Two parallel runners, 415 mm apart, carry a 10 kg quadcopter on the ground, and 400 are needed a year. At mid-length, the datum, each passes through a fitting 30 mm wide with a 22 mm bore, where it is bonded and has an M3 screw across it; soft sleeves cover the last 195 mm at both ends. A level landing puts 294 N on one runner through its two sleeves, the footing must be at least 450 mm long because the craft's weight sits some 370 mm up, and the runner should be light.

I make the runner 510 mm long. The craft would then have to lean about 35° along the runner before tipping, since 255 mm of footing stands against 370 mm of height.

In a level landing each sleeve passes on 147 N, centred 157.5 mm from the middle. At the fitting's face that gives 147 N x 142.5 mm = 21 N m, and 67 MPa in a rolled carbon tube of 21.9 x 20 mm. Such a tube weighs about 50 g. The whole 294 N on one tip would give 225 MPa, which I do not rate it for.

The outside leaves 0.05 mm all round for the adhesive. One 3.2 mm hole through both walls sits at the exact middle, inside the fitting, where the bond supports the wall. The ends are sawn and chamfered 0.3 mm outside, so that the sleeves slide on without tearing.

The model, in CadQuery:

```python
"""Skid tube, along Z from one end at z = 0; the datum, its mid-length, is at z = 255."""

import cadquery as cq

M3_CLOSE = 3.2                       # ISO 273 fine, where a screw pins a tube
LEG_TUBE_BORE = 20
TUBE_CHAMFER = 0.3
LEG_BORE = 22                        # H7, in the fitting at mid-length
LEG_D = LEG_BORE - 0.1               # leaves a bond line in the fitting
SKID_L = 510
SKID_HOLES = [(SKID_L / 2, 0)]
outside = LEG_D
bore = LEG_TUBE_BORE
length = SKID_L
edge = TUBE_CHAMFER
holes = SKID_HOLES
hole_d = M3_CLOSE

piece = (
    cq.Workplane("XY")
    .circle(outside / 2)
    .circle(bore / 2)
    .extrude(length)
    .edges(cq.selectors.RadiusNthSelector(-1))
    .chamfer(edge)
)

for z, angle in holes:
    drill = (
        cq.Workplane("XZ", origin=(0, 0, z))
        .circle(hole_d / 2)
        .extrude(outside, both=True)
        .rotate((0, 0, 0), (0, 0, 1), angle)
    )
    piece = piece.cut(drill)

result = piece
```
